- Sits at the very front of a camera quadcopter, holds the radio antenna, and stops the camera when it looks level.
- Datum: aircraft centre, nose toward −y; z from the bottom plate's underside.
- Two 5 mm posts at (±16, −79), standing between plates at z = 3 and z = 28. The mount must fix to these alone.
- Camera: tilt axis at y = −84.5, z = 17.5. The 14 mm lens reaches 12 mm ahead of the axis. Its side screws, with 3.8 mm heads, need a key from left and right.
- Upright plates beside the camera have outer faces at x = ±11.5. Up to z = 10.5 their front edges stay behind y = −91.7.
- Antenna: a body 4.5 mm thick and 22 mm long, lying crosswise, held by two 2.5 mm cable ties; its thin coax runs aft.
- Takes knocks in crashes.
- 1,000 a year.

Slit tubes, tie passages and a cable hole in one small piece would need a mould with several slides. At 1,000 a year I print it in PA12, which also bends before it breaks.

Two sleeves of 8 mm outside and 4.9 mm bore spring onto the 5 mm posts through 0.8 mm slits. They are 25.08 mm tall, slightly more than the plates' gap, so the plates nip them as well. Their front sides are cut away for 6.5 mm around the camera's axis, which makes room for the screw heads and a key.

Straight from the printer, neither the grip nor the nip would be sure: printing strays by about 0.2 mm either way, more than the 0.1 mm between bore and post or the 0.08 mm of extra height. So the bores are printed at 4.6 mm and reamed to 4.9 mm, and the sleeves are printed 25.4 mm tall and trimmed at the top to 25.08 mm, within 0.05 mm. Even a bore printed at 4.8 mm leaves the reamer 0.1 mm to cut, and a sleeve printed 25.2 mm tall leaves 0.12 mm to trim. The shortest trimmed sleeve, 25.03 mm, still outreaches the 25 mm gap. In the model below, `blank` is the piece to print and `result` the finished mount.

A bridge joins the sleeves ahead of the camera. Its top is at z = 10.5, exactly the underside of a level lens, so it forms the stop. The wings start at x = 12.5, clear of the upright plates.

A ledge on the bridge's front carries the antenna. Two notches 3.2 mm wide guide the ties, and a 3 mm hole takes the coax aft.

The part in CadQuery (millimetres):

```python
"""Nose mount."""

import cadquery as cq

BOTTOM_T = 3
CHEEK_T = 2
STANDOFF_D = 5
LONG_STANDOFF = 25
NIP = 0.04  # the sleeves outreach the posts by this much at each end, so that the plates nip them
NOSE_POST = (16, -79)
CAMERA_W = 19
LENS_D = 14
PIVOT_Z = 17.5
SLEEVE_D, SLEEVE_BORE, SLEEVE_SLIT = 8, STANDOFF_D - 0.1, 0.8  # slit sleeves spring onto the posts and grip them
MOUNT_Z, MOUNT_H = BOTTOM_T - NIP, LONG_STANDOFF + 2 * NIP
PRINT_BORE, PRINT_H = 4.6, 25.4  # printing strays by 0.2 mm: the sleeves are printed narrow and tall, then reamed and trimmed to size
BRIDGE_FRONT, BRIDGE_BACK, BRIDGE_TOP, TIE_SLOT_Z = -98.5, -93.5, PIVOT_Z - LENS_D / 2, 6
DIPOLE_D = 4.5
DIPOLE_Z = 9.5
TIE_X = 6.5
TIE_W = 2.5


def pair(x, y):
    return [(x, y), (-x, y)]


CHEEK_X = (CAMERA_W + CHEEK_T) / 2


def rounded(corners):
    """A polygon from (x, y, corner radius)."""
    points = [c[:2] for c in corners]
    sketch = cq.Sketch().polygon(points + points[:1])
    for x, y, r in corners:
        if r:
            sketch = sketch.reset().vertices(cq.selectors.NearestToPointSelector((x, y, 0))).fillet(r)
    return sketch.reset()


def both_sides(half):
    """Corners of the +x half, followed by their mirror images."""
    return half + [(-x, y, r) for x, y, r in reversed(half) if x]


def bore_sleeves(body, x, y, slit):
    """Bores the sleeves on a pair of posts, and slits each at that offset from its axis."""
    base = cq.Workplane("XY", origin=(0, 0, MOUNT_Z))
    bores = base.pushPoints(pair(x, y)).circle(PRINT_BORE / 2).extrude(PRINT_H)
    cone = cq.Solid.makeCone(PRINT_BORE / 2 + 0.65, PRINT_BORE / 2, 0.65)  # the lead-in; reaming leaves 0.5 mm of it
    lead_ins = base.pushPoints(pair(x, y)).eachpoint(lambda loc: cone.moved(loc), True)
    slits = base.pushPoints(pair(x + slit[0], y + slit[1])).rect(SLEEVE_D / 2, SLEEVE_SLIT).extrude(PRINT_H)
    return body.cut(bores).cut(lead_ins).cut(slits)


x, y = NOSE_POST
inside = CHEEK_X + CHEEK_T / 2 + 0.5
wing = [(13, BRIDGE_FRONT, 4), (x + 3.5, y - 8, 6), (x + 3.5, y, 0), (inside + 0.5, y, 0), (inside + 0.5, -91.5, 1), (inside - 1, BRIDGE_BACK, 1)]

# the piece to print
blank = (
    cq.Workplane("XY", origin=(0, 0, BOTTOM_T))
    .placeSketch(rounded(both_sides(wing)))
    .extrude(BRIDGE_TOP - BOTTOM_T)
)
sleeves = cq.Workplane("XY", origin=(0, 0, MOUNT_Z)).pushPoints(pair(x, y)).circle(SLEEVE_D / 2).extrude(PRINT_H)
blank = bore_sleeves(blank.union(sleeves), x, y, (-2.2, 0.6))

# opens the sleeves for the camera's screws
blank = blank.cut(cq.Workplane("XY", origin=(0, y + 1 - 8 / 2, PIVOT_Z)).box(4 * x, 8, 6.5))

# the ledge under the dipole
blank = blank.union(
    cq.Workplane("XY", origin=(0, BRIDGE_FRONT - 3 / 2, BOTTOM_T))
    .rect(20, 3)
    .extrude(DIPOLE_Z - DIPOLE_D / 2 - BOTTOM_T)
)

ties = cq.Workplane("XY", origin=(0, 0, BOTTOM_T))
blank = blank.cut(
    ties.pushPoints(pair(TIE_X, BRIDGE_FRONT)).rect(TIE_W + 0.7, 12).extrude(TIE_SLOT_Z - BOTTOM_T)
).cut(
    ties.pushPoints(pair(TIE_X, BRIDGE_FRONT - 4 / 2)).rect(TIE_W + 0.7, 4).extrude(8)
)

# the coax's way
blank = blank.cut(cq.Workplane("XZ", origin=(0, BRIDGE_BACK, 7.3)).circle(1.5).extrude(10))

# the finished piece
reamer = cq.Workplane("XY", origin=(0, 0, MOUNT_Z)).pushPoints(pair(x, y)).circle(SLEEVE_BORE / 2).extrude(PRINT_H)
mount = blank.cut(reamer)  # reams the bores
mount = mount.cut(  # trims the sleeves' tops
    cq.Workplane("XY", origin=(0, y, MOUNT_Z + MOUNT_H)).rect(4 * x, 2 * SLEEVE_D).extrude(1)
)

result = mount
```
